Design a robot's forearm beam, 100 a year. Distances run forward from the elbow axis.
- Elbow saddle: flat, on one side; M8 threads at ±44 mm for bolts from the far side, 5 mm dowels at ±18 mm, and a 4 mm cable at 0, on the elbow axis, which lies 5 mm below the beam's middle.
- Round plugs, 63.8 mm across, fill the inside at −55 to −36, 36 to 52 and 308 to 334 mm. The first and last have flanges that close the ends. The last has M4 threads at 320 mm, at 45° to the top.
- On top: a rail with a 15.6 mm foot, M3 screws at −14, 66, 146, 226 and 306 mm.
- Opposite the saddle: a rubber snap-in plug for a 22 mm hole at 0, and a 12 mm strip, 7 mm below the middle, M3 screws at 72, 183 and 294 mm.

A wrist motor and cables lie inside. Bending at the elbow is 58 N m, 176 at worst. Outdoors.

Saddle, rail and strip want flat faces, while the plugs inside are round. An eight-sided tube serves both: 70 mm across flats outside and 64 inside, so the plugs fit with 0.2 mm to spare at nominal size. An extruded bore can be out by a few tenths of a millimetre, so each batch is measured first, and its plugs are turned 0.2 mm under the smallest bore. Each flat is 29 mm wide, enough for the rail's foot and the strip. A round tube would need a seat milled for each.

No standard tube has this section, so it is extruded in 6063 through its own die, then sawn to 389 mm and drilled in a jig. The worst bending, 176 N m on about 10,900 mm³, gives 16 MPa. The 3 mm wall is there for the threads: it gives an M3 screw six turns.

The 9 mm bolt holes go through the sides, at mid-height, where vertical bending hardly stresses them. The dowel holes are 5.03 mm, so the beam slips onto the pins. A 22 mm hole goes through both sides at 0, at mid-height. On the saddle's side it lets the cable in, 5 mm below the hole's middle and 4 mm clear of its edge. The hole opposite gives a way to reach the cable, and the rubber plug shuts it against rain.

The model, in CadQuery:

```python
"""Forearm. An eight-sided extrusion along z, with x upward."""

import math
import cadquery as cq

DOWEL_SLIP = 0.03  # dowels are pressed into one piece; the other's holes are reamed so much larger
CLEARANCE = {2.5: 2.9, 3: 3.4, 4: 4.5, 5: 5.5, 6: 6.6, 8: 9}
FOREARM_AF = 70
FOREARM_WALL = 3
FOREARM_BACK = -55
FOREARM_FRONT = 334
SADDLE_BOLT = 44
SADDLE_DOWEL = 18
FOREARM_HOLE = 22
RAIL_SCREWS = [-14, 66, 146, 226, 306]
STRIP_DROP = 7
STRIP_SCREWS = [72, 183, 294]
WRIST_SCREW_Z, WRIST_SCREWS = 320, [45, 135, 225, 315]


def polar(r, angle):
    return r * math.cos(math.radians(angle)), r * math.sin(math.radians(angle))


def octagon(flat):
    corner = flat / math.cos(math.radians(22.5))
    return [polar(corner, 22.5 + 45 * i) for i in range(8)]


def radial_holes(d, depth, r, angle, points):
    plane = cq.Plane(
        origin=(*polar(r, angle), 0),
        xDir=(*polar(1, angle + 90), 0),
        normal=(*polar(1, angle), 0),
    )
    return cq.Workplane(plane).pushPoints(points).circle(d / 2).extrude(-depth)


flat = FOREARM_AF / 2
tube = (
    cq.Workplane("XY", origin=(0, 0, FOREARM_BACK))
    .polyline(octagon(flat)).close()
    .polyline(octagon(flat - FOREARM_WALL)).close()
    .extrude(FOREARM_FRONT - FOREARM_BACK)
)
tube = (
    tube
    .cut(radial_holes(CLEARANCE[8], FOREARM_AF, flat, 270, [(0, -SADDLE_BOLT), (0, SADDLE_BOLT)]))
    .cut(radial_holes(5 + DOWEL_SLIP, FOREARM_WALL, flat, 90, [(0, -SADDLE_DOWEL), (0, SADDLE_DOWEL)]))
    .cut(radial_holes(FOREARM_HOLE, FOREARM_AF, flat, 270, [(0, 0)]))
)
for angle in WRIST_SCREWS:
    tube = tube.cut(radial_holes(CLEARANCE[4], FOREARM_WALL, flat, angle, [(0, WRIST_SCREW_Z)]))
tube = (
    tube
    .cut(radial_holes(3, FOREARM_WALL, flat, 0, [(0, z) for z in RAIL_SCREWS]))
    .cut(radial_holes(3, FOREARM_WALL, flat, 270, [(-STRIP_DROP, z) for z in STRIP_SCREWS]))
)

result = tube
```
